Here is an awkward one: a servo gear that must turn around a fixed post and be carried from above it. Datum: the post's top, z = 0, on the gear's axis.

- Post: 8 mm across, running down from z = 0. A bearing flange, 7.1 mm across, rises to z = 0.5.
- Driving pinion: module 0.3, 15 teeth, shift +0.45, 20°, centres 8.4 mm, full teeth from z = −3.0 to −1.25. A larger wheel turns just below z = −3.0.
- Carrier pinion, on this axis: module 0.3, 10 teeth, shift +0.5, shortened to 3.3 mm diameter from z = 0.5 to 2.8, with its shoulder at 2.8. Root diameter 2.55 mm. It enters from above.
- Beside the gear, from z = −1.0 up, another pinion 5.5 mm across turns 8.4 mm away.

It passes 0.28 N·m at stall and runs in grease. 5,000 a year.

The teeth are needed beside the post and the hub above it, so the wheel becomes a bell, 5.45 mm high.

The rim has 56 − 15 = 41 teeth with shift −0.45. It is 1.3 mm wide, from z = −2.65 to −1.35, so it lies within the driving pinion's teeth and clear of the wheel below.

Above the rim the bell is 10.2 mm across, which passes the neighbouring pinion with about 0.5 mm. Its 8.6 mm bore clears the post by 0.3 mm all round, and the wall is 0.8 mm. The roof is 2 mm thick and starts 0.3 mm above the bearing flange.

The roof's hole is broached to the carrier's tooth form, 0.015 mm tight, so it centres and drives without a key. The hole is drilled 2.7 mm first, clear of the carrier's roots.

I turn, broach and hob it from 16MnCr5, and case-harden only the toothed rim. The socket stays soft for pressing.

The model, in CadQuery:

```python
"""Second wheel. z = 0 is the rim's lower face, 2.65 below the post's top."""

import math
import cadquery as cq

LEAD_IN = 0.3


class Gear:
    """thinning gives the backlash; topping keeps a land on the tips"""

    def __init__(self, module, teeth, shift, thinning, topping=0):
        self.module = module
        self.teeth = teeth
        self.shift = shift
        self.thinning = thinning
        self.topping = topping


PRESSURE_ANGLE = 20
SECOND_WHEEL = Gear(0.3, 41, -0.45, 0.03)
SECOND_PINION = Gear(0.3, 10, 0.5, 0.01, 0.03)
STUB_PRESS = 0.015
SOCKET_LEAD = 0.08


def tip_radius(gear):
    return gear.module * (gear.teeth / 2 + gear.shift + 1) - gear.topping


def root_radius(gear):
    return gear.module * (gear.teeth / 2 + gear.shift - 1.25)


def stub_radius(pinion):
    """The end of a pinion that carries its wheel has its teeth shortened by one module."""
    return pinion.module * (pinion.teeth / 2 + pinion.shift)


POST_FLANGE = (7.1, 0.5)
DECK = 3.7
BUSH_FLANGE = (5.5, 0.3)
GEAR_GAP = 0.3
END_PLAY = 0.1
SECOND_FACE = 1.3
SECOND_HOLE = 2.7
FIRST_LENGTH = 2.75
FIRST_Z = DECK + BUSH_FLANGE[1]
SECOND_WHEEL_Z = FIRST_Z + FIRST_LENGTH - END_PLAY - SECOND_FACE
POST_TOP = 8
SECOND_Z = POST_TOP + POST_FLANGE[1]
BELL, BELL_BORE, BELL_ROOF = 10.2, 8.6, 2
BELL_TOP = SECOND_Z + GEAR_GAP + BELL_ROOF
BELL_HEIGHT = BELL_TOP - SECOND_WHEEL_Z


def polar(radius, angle):
    return radius * math.cos(math.radians(angle)), radius * math.sin(math.radians(angle))


def flank(gear, inner, outer, thinning):
    """Points (radius, degrees from the tooth's middle) on one involute flank, from the radius inner or the base circle outward."""
    module, teeth, shift = gear.module, gear.teeth, gear.shift
    alpha, pitch = math.radians(PRESSURE_ANGLE), module * teeth / 2
    base = pitch * math.cos(alpha)
    half = (module * (math.pi / 2 + 2 * shift * math.tan(alpha)) - thinning) / (2 * pitch) + math.tan(alpha) - alpha
    first, last = (math.sqrt(max((r / base) ** 2 - 1, 0)) for r in (inner, outer))
    rolls = [math.sqrt(first**2 + (last**2 - first**2) * k / 4) for k in range(5)]
    return [(base * math.hypot(1, t), math.degrees(half - t + math.atan(t))) for t in rolls]


def toothed_outline(gear, inner=None, outer=None):
    """Involute teeth between two radii, root and tip if not given; one tooth lies on +x."""
    inner, outer, step = inner or root_radius(gear), outer or tip_radius(gear), 360 / gear.teeth
    side = flank(gear, inner, outer, gear.thinning)
    start, foot = side[0]
    outline = cq.Workplane("XY").moveTo(*polar(inner, -foot))
    for middle in (k * step for k in range(gear.teeth)):
        rising = [polar(r, middle - a) for r, a in side]
        falling = [polar(r, middle + a) for r, a in reversed(side)]
        if start > inner + 1e-6:
            outline = outline.lineTo(*rising[0])
        outline = (
            outline.spline(rising[1:], includeCurrent=True)
            .threePointArc(polar(outer, middle), falling[0])
            .spline(falling[1:], includeCurrent=True)
        )
        if start > inner + 1e-6:
            outline = outline.lineTo(*polar(inner, middle + foot))
        outline = outline.threePointArc(polar(inner, middle + step / 2), polar(inner, middle + step - foot))
    return outline.close()


def wheel_socket(pinion, hole):
    """The toothed hole of a wheel: the tips of the pinion's shortened teeth centre it, and their flanks drive it without play."""
    return toothed_outline(pinion, hole / 2, stub_radius(pinion) - STUB_PRESS / 2)


gear = SECOND_WHEEL
face = SECOND_FACE
mate = SECOND_PINION
hole = SECOND_HOLE
height = BELL_HEIGHT

bell = cq.Workplane("XY").circle(BELL / 2).extrude(height).faces(">Z").edges().chamfer(LEAD_IN)
bore = cq.Workplane("XY").circle(BELL_BORE / 2).extrude(height - BELL_ROOF)

part = toothed_outline(gear).extrude(face).union(bell).cut(bore)
part = part.faces("<Z").edges(cq.selectors.RadiusNthSelector(0)).chamfer(LEAD_IN)
part = part.cut(wheel_socket(mate, hole).extrude(height))

result = (
    part.faces(">Z")
    .workplane(origin=(0, 0, height))
    .cskHole(hole / 2, 2 * (stub_radius(mate) + SOCKET_LEAD), 90)
)
```
